Job: close the rear of a ducted thruster, let the jet out, and keep the rear bearing in its seat. Zero is the face of the rear flange, and plus is aft.

The jet leaves an 86 mm bore at about 7 m/s, and its area should not change. The housing ahead is 135 mm across, and the outside flow should close in behind it. The flange offers six M3 threads, 10 mm deep, on a 122 mm circle at 0, 54, 126, 180, 234 and 306 degrees.

The bearing ring has a 92.6 mm bore and its back at -0.1 mm; when the boat reverses it may push aft with up to 330 N. Inside it turn a sleeve (bore 92.4 mm, end at -4 mm) and a tube (bore 92.1 mm, end at -7 mm, with an inner step at -11 mm). Both float 0.3 mm each way along the axis and need covering. Length aft: 30 mm at most. Sea water, sand; 300 per year.

The bore stays cylindrical at 86 mm to within 1 mm of the end, so the jet keeps its area. Outside, the ring curves in from 135 mm through arcs of 23.5 and 16 mm radius to a narrow flat end, 23 mm aft of the flange.

It is turned from acetal tube, which stands salt water and knocks. A 92.2 mm spigot centres it in the bearing ring with 0.2 mm of play a side for heat growth. A lip 90.8 mm across reaches to -8.5 mm, over the turning parts' ends and 2.5 mm short of the step.

The M3 × 16 heads sit in 6.5 mm counterbores, 8 mm above the flange. Because the outside curves in, the wall beside each counterbore would thin to a feather edge. From 11 mm aft the mill therefore opens each one outwards as a slot, where the wall is still about 1 mm thick.

CAD program (CadQuery, mm):

```python
"""Outlet ring. Y runs aft along the duct's axis; the rear flange's face, zero in the brief, is at y = 52."""

import math
import cadquery as cq

DUCT_R = 135 / 2
BORE_R = 86 / 2
FACE_Y = 52  # where the ring seats on the flange
LEAD = 0.5  # lead-in chamfers
BREAK = 0.3  # broken edges
INLET_L = 27
OUTLET_L = 23
TAIL_R, TAIL_AT, EXIT_R = 16, 48.5, 1  # the outlet's end
LIP_R, LIP_Y = 45.4, 43.5  # the lip that covers the rotor's end
SPIGOT_Y, SPIGOT_PLAY = 49.4, 0.2  # it centres in the bearing ring; play a side, since acetal grows more than its seat
RING_SCREW_R = 61
RING_SCREW_STEP = 54
RING_SCREW_ANGLES = [side + step for side in (0, 180) for step in (-RING_SCREW_STEP, 0, RING_SCREW_STEP)]
RING_CBORE_D = 6.5
RING_GRIP = 8
RELIEF_Y, RELIEF_L = 63, 4  # opens the outlet's counterbores where their wall would end in a feather edge
BEARING_IN = 46.3
THREADS = {3: (0.5, 3.4), 4: (0.7, 4.5), 8: (1.25, 9)}


def polar(r, angle):
    return r * math.cos(math.radians(angle)), r * math.sin(math.radians(angle))


def blend(start, centre, radius):
    """Where an arc that leaves start along the duct meets the round of that centre and radius."""
    side = math.copysign(1, start[0] - centre[0])
    turn = 2 * math.atan((abs(start[0] - centre[0]) - radius) / (centre[1] - start[1]))
    return centre[0] + side * radius * math.cos(turn), centre[1] + radius * math.sin(turn)


def relief(angle):
    return (
        cq.Workplane("XZ", origin=(0, RELIEF_Y, 0))
        .pushPoints([polar(RING_SCREW_R + RELIEF_L / 2, angle)])
        .slot2D(RELIEF_L + RING_CBORE_D, RING_CBORE_D, angle)
        .extrude(-OUTLET_L)
    )


spigot = BEARING_IN - SPIGOT_PLAY
end = FACE_Y + OUTLET_L
shoulder = blend((DUCT_R, FACE_Y + 1), (TAIL_AT, end - TAIL_R), TAIL_R)

ring = (
    cq.Workplane("XY")
    # the lip and spigot
    .moveTo(BORE_R, LIP_Y + LEAD)
    .lineTo(BORE_R + LEAD, LIP_Y)
    .lineTo(LIP_R - LEAD, LIP_Y)
    .lineTo(LIP_R, LIP_Y + LEAD)
    .lineTo(LIP_R, SPIGOT_Y - spigot + LIP_R)
    .lineTo(spigot, SPIGOT_Y)
    .lineTo(spigot, FACE_Y)
    # the profile that the water sees
    .lineTo(DUCT_R - BREAK, FACE_Y)
    .lineTo(DUCT_R, FACE_Y + BREAK)
    .lineTo(DUCT_R, FACE_Y + 1)
    .tangentArcPoint(shoulder, relative=False)
    .tangentArcPoint((TAIL_AT, end), relative=False)
    .lineTo(BORE_R + EXIT_R, end)
    .tangentArcPoint((BORE_R, end - EXIT_R), relative=False)
    .close()
    .revolve(360, (0, 0, 0), (0, 1, 0))
)

# local x of the ZX plane is Z, local y is X
ring = (
    ring.copyWorkplane(cq.Workplane("ZX", origin=(0, FACE_Y + INLET_L, 0)))
    .pushPoints([polar(RING_SCREW_R, 90 - a) for a in RING_SCREW_ANGLES])
    .cboreHole(THREADS[3][1], RING_CBORE_D, INLET_L - RING_GRIP)
)
for a in RING_SCREW_ANGLES:
    ring = ring.cut(relief(a))

result = ring
```
